This is the top surface of a drone's left centre wing. Measure from the leading edge at the inboard end: aft, and outboard.

It is 447 mm long. The chord is 269 mm inboard and 233 mm outboard, where the leading edge is 12 mm further forward. The surface rises 22 mm above the chord plane inboard, about a third of the way back. Underneath, ribs and stringers leave no strip wider than 30 mm unsupported.

A flap hinges in the lower surface, along a line from 193 mm aft inboard to 156 mm aft at 417 mm out. On top, the flap's front edge is 6 mm behind that line. A 22 mm boom socket, 257 mm out and 70 to 171 mm aft, stands proud of the wing. Its axis is 9.9 mm above the chord plane in front and 15.2 mm at the rear. Screws must be reached from above at 123 aft, 257 out and at 107 aft, 433 out.

In flight it sees 0.15% bending strain and 45 °C; the frame blocks 0.0074% of expansion a kelvin from 20 °C. No wrinkles, please. 100 a year.

Wrinkling sets the thickness. Heat adds 25 x 0.0074 = 0.19% to the bending strain, 0.34% in all. A 30 mm strip buckles at about 3.6 x (t/30)², which is 0.40% at 1 mm. At 0.9 mm it would be 0.32%, too little.

I form it from 1.1 mm ASA sheet, which stands sunlight and needs only one simple tool. The parting line follows the chord plane, so the skin lifts straight out.

A rounded hump of 12.5 mm radius covers the boom socket. Its flanks spread by 22°, which gives draft and opens the corner at their foot to about 112°. That corner is drawn sharp: the tool needs a 1 mm radius there, so that the skin doesn't crack.

The rear edge is routed 4.5 mm past the flap's hinge line, to cover the gap on top. With the flap up, 1.5 mm stays open, so that its front edge doesn't jam against the skin. Beyond the flap's outer end the skin runs on to the trailing edge. Two 7 mm holes let the screws and their key through. The inside corner at the flap's outer end has a 3 mm radius, so that cracks don't start there.

The part in FreeCAD (millimetres):

```python
"""Left centre upper skin. The leading edge at the inboard end is at x = 15, y = 0; x runs aft, -y outboard, and z up from the chord plane."""

import math
import FreeCAD as App
import Part
from FreeCAD import Vector

SIDES = (-1, 1)
BOND = 0.15  # epoxy line between a skin and what it covers
RIM = 0.09  # half the epoxy line between two skins
WING_SKIN = 1
EDGE = 0.7  # half the thickness of a trailing edge
TRIM_R = 3  # inside corners of trimmed skins
EASED, EASED_WIDTH = 0.25, 1  # the inside of a trimmed edge

WING_Z, INCIDENCE, DIHEDRAL = 266.6, 3, 1
SADDLE_Y = 66
JOINT_Y, JOINT_GAP = 447, 0.3
# the upper face, in chords: a curve from the nose that runs out in a straight slope
NOSE, CREST, HANDLE, STRAIGHT, SLOPE = 0.05, (0.17, 0.11), 0.5, 0.7, 0.16
# the ends of the panel, with the x of its leading and trailing edge at both
Y0, Y1 = BOND, JOINT_Y - JOINT_GAP
LEAD, TRAIL = (15, 3), (284, 236)
LOCK_X = 122
LOCK_SCREW_Y = 433
BOOM_Y = 323
BOOM_Z = 276.5
BOOM_SCREW_X = 139
FAIRING_R, FAIRING_ROWS = 12.5, [(36, 7), (58, 2.2), (85, 0.4), (120, 0), (160, 0), (205, 0)]  # x, drop of the crown
FLAP_Y0, FLAP_Y1, FLAP_HINGE = 1.5, 417, (208, 171)
END_GAP = 1.5
FLAP_SHROUD = 4.5  # the upper skin reaches so far past the flap's hinge

TILT = App.Rotation(Vector(1, 0, 0), DIHEDRAL)
WING = App.Placement(Vector(0, 0, WING_Z), App.Rotation(Vector(0, 1, 0), INCIDENCE))
HALF = WING * App.Placement(Vector(0, SADDLE_Y, 0), TILT)
BOOM = App.Placement(Vector(0, BOOM_Y, BOOM_Z), App.Rotation())
SOCKET = BOOM * App.Placement(Vector(0, 0, 0), TILT)


def between(y, y0, y1, values):
    return values[0] + (values[1] - values[0]) * (y - y0) / (y1 - y0)


def curve(points):
    spline = Part.BSplineCurve()
    spline.interpolate(Points=points, Parameters=[float(k) for k in range(len(points))])
    return spline.toShape()


def lines(*points):
    return [Part.LineSegment(a, b).toShape() for a, b in zip(points, points[1:])]


def rounded_outline(corners, radius, margin=0.0):
    """A closed outline, counterclockwise, with rounded corners and grown by a margin."""
    normals = [(b - a).cross(Vector(0, 0, 1)).normalize() for a, b in zip(corners, corners[1:] + corners[:1])]
    arcs = []
    for k, corner in enumerate(corners):
        before, after = normals[k - 1], normals[k]
        centre = corner - (before + after) * (radius / (1 + before.dot(after)))
        middle = (before + after).normalize()
        arcs.append([centre + way * (radius + margin) for way in (before, middle, after)])
    edges = []
    for arc, following in zip(arcs, arcs[1:] + arcs[:1]):
        edges.append(Part.Arc(*arc).toShape())
        edges += lines(arc[2], following[0])
    return Part.Face(Part.Wire(edges))


def chord_at(y):
    return between(y, Y0, Y1, LEAD), between(y, Y0, Y1, TRAIL)


def foil_points(y, inset=0.0, steps=12):
    """Points along the curved front of the face, inset from the outside."""
    lead, trail = chord_at(y)
    chord = trail - lead
    net = [(0, 0), (0, NOSE), CREST, *[(x, (1 - x) * SLOPE) for x in (HANDLE, STRAIGHT)]]
    net = [Vector(lead + x * chord, y, z * chord + (EDGE if z else 0)) for x, z in net]
    points = []
    for k in range(steps + 1):
        row = net
        while len(row) > 2:
            row = [a + (b - a) * (k / steps) for a, b in zip(row, row[1:])]
        at = row[0] + (row[1] - row[0]) * (k / steps)
        way = (row[1] - row[0]).normalize()
        points.append(at + Vector(inset * way.z, 0, -inset * way.x))
    return points


def slope_height(trail, x, inset=0.0):
    """Height of the straight rear of the face."""
    return EDGE + SLOPE * (trail - x) - inset * math.hypot(1, SLOPE)


def half_body(inset=0.0, past=0.0):
    """What lies under the upper face of the panel, running on with draft past the chord plane and past both ends."""
    sections = []
    for y in (Y0 - past, Y1 + past):
        trail = chord_at(y)[1]
        front = foil_points(y, inset)
        end = trail - inset / 2
        rear = Vector(end, y, slope_height(trail, end, inset))
        skirt = lines(front[-1], rear, Vector(rear.x + 0.2, y, -3), Vector(front[0].x - 0.2, y, -3), front[0])
        sections.append(Part.Wire([curve(front), *skirt]))
    return Part.makeLoft(sections, True, True)


def fairing(inset=0.0):
    """The hump over a boom's socket, in the half wing's frame: a round crown on flanks that spread into the skin."""
    radius, lean, sections = FAIRING_R - inset, math.radians(22), []
    frame = HALF.inverse() * BOOM
    for x, drop in FAIRING_ROWS:
        shoulder = [Vector(x, s * radius * math.cos(lean), radius * math.sin(lean) - drop) for s in SIDES]
        foot = [Vector(x, p.y + s * (p.z + 15 + inset) * math.tan(lean), -15 - inset) for s, p in zip(SIDES, shoulder)]
        top = frame.multVec(Vector(x, 0, radius - drop))
        shoulder = [frame.multVec(p) for p in shoulder]
        foot = [frame.multVec(p) for p in foot]
        crown = Part.Arc(shoulder[0], top, shoulder[1]).toShape()
        sections.append(Part.Wire([crown, *lines(shoulder[1], foot[1], foot[0], shoulder[0])]))
    return Part.makeLoft(sections, True, False, False, 8)


def skin_body(inset=0.0, past=0.0):
    return half_body(inset, past).fuse(fairing(inset)).removeSplitter()


# the skin, down to its rim
skin = skin_body().common(Part.makeBox(400, 500, 60, Vector(-50, -20, RIM)))
skin = skin.cut(skin_body(WING_SKIN, past=2))

# room for the flap, open at the inboard end, with the inside of the trimmed edge eased
y0, y1 = Y0 - 8, FLAP_Y1 + END_GAP
hinge = [between(y, FLAP_Y0, FLAP_Y1, FLAP_HINGE) for y in (y0, y1)]
corners = [Vector(hinge[0] + FLAP_SHROUD, y0, 0), Vector(chord_at(y0)[1] + 9, y0, 0),
           Vector(chord_at(y1)[1] + 9, y1, 0), Vector(hinge[1] + FLAP_SHROUD, y1, 0)]
skin = skin.cut(rounded_outline(corners, TRIM_R).extrude(Vector(0, 0, 40)))
margin = rounded_outline(corners, TRIM_R, EASED_WIDTH).extrude(Vector(0, 0, 40))
skin = skin.cut(skin_body(WING_SKIN - EASED, past=1).common(margin))

# screw holes
head = (HALF.inverse() * SOCKET).multVec(Vector(BOOM_SCREW_X, 0, FAIRING_R))
for x, y in ((head.x, head.y), (LOCK_X, LOCK_SCREW_Y)):
    skin = skin.cut(Part.makeCylinder(7 / 2, 40, Vector(x, y, 0)))

result = skin.mirror(Vector(0, 0, 0), Vector(0, 1, 0))
Part.show(result)
```
